A farm drone stands on two skids of 28 mm aluminium tube, and this part keeps the tube off stones and concrete. It sits under a straight, level run of tube only 42 mm long, with a bend at each end. When the loaded aircraft stands on two opposite corners, one of these carries up to 530 N. It lives in mud, sun, fertiliser and wash water, and must not drop off in flight. The yearly need is 120,000.

The section is the same all along, so I extrude it in EPDM, which stands sun and fertiliser, and cut it to length. No mould is needed.

It's a 2.5 mm thick channel with a 14 mm inner radius that follows the tube. Its edges end 3 mm above the tube's middle, where the opening is 27.4 mm wide. The shoe therefore snaps over the 28 mm tube and stays in place while its adhesive sets. The top of the tube stays bare, since it never touches the ground.

At 32 mm long, it leaves 5 mm of straight tube at each end, so it never has to follow a bend and peel.

CAD program (FreeCAD, mm):

```python
"""Skid shoe."""

import math

import FreeCAD as App
import Part
from FreeCAD import Vector

SKID_D = 28
SHOE_T = 2.5
SHOE_LENGTH = 32
SKID_LOW = SKID_D / 2 + SHOE_T
SHOE_TOP = 3


def shoe_section(x):
    outer_y = math.sqrt(SKID_LOW**2 - SHOE_TOP**2)
    inner_y = math.sqrt((SKID_D / 2)**2 - SHOE_TOP**2)
    outer_left = Vector(x, -outer_y, SHOE_TOP)
    outer_right = Vector(x, outer_y, SHOE_TOP)
    inner_left = Vector(x, -inner_y, SHOE_TOP)
    inner_right = Vector(x, inner_y, SHOE_TOP)
    edges = [
        Part.Arc(outer_left, Vector(x, 0, -SKID_LOW), outer_right).toShape(),
        Part.LineSegment(outer_right, inner_right).toShape(),
        Part.Arc(inner_right, Vector(x, 0, -SKID_D / 2), inner_left).toShape(),
        Part.LineSegment(inner_left, outer_left).toShape(),
    ]
    return Part.Face(Part.Wire(edges))


shoe = shoe_section(-SHOE_LENGTH / 2).extrude(Vector(SHOE_LENGTH, 0, 0))

result = shoe
Part.show(result)
```
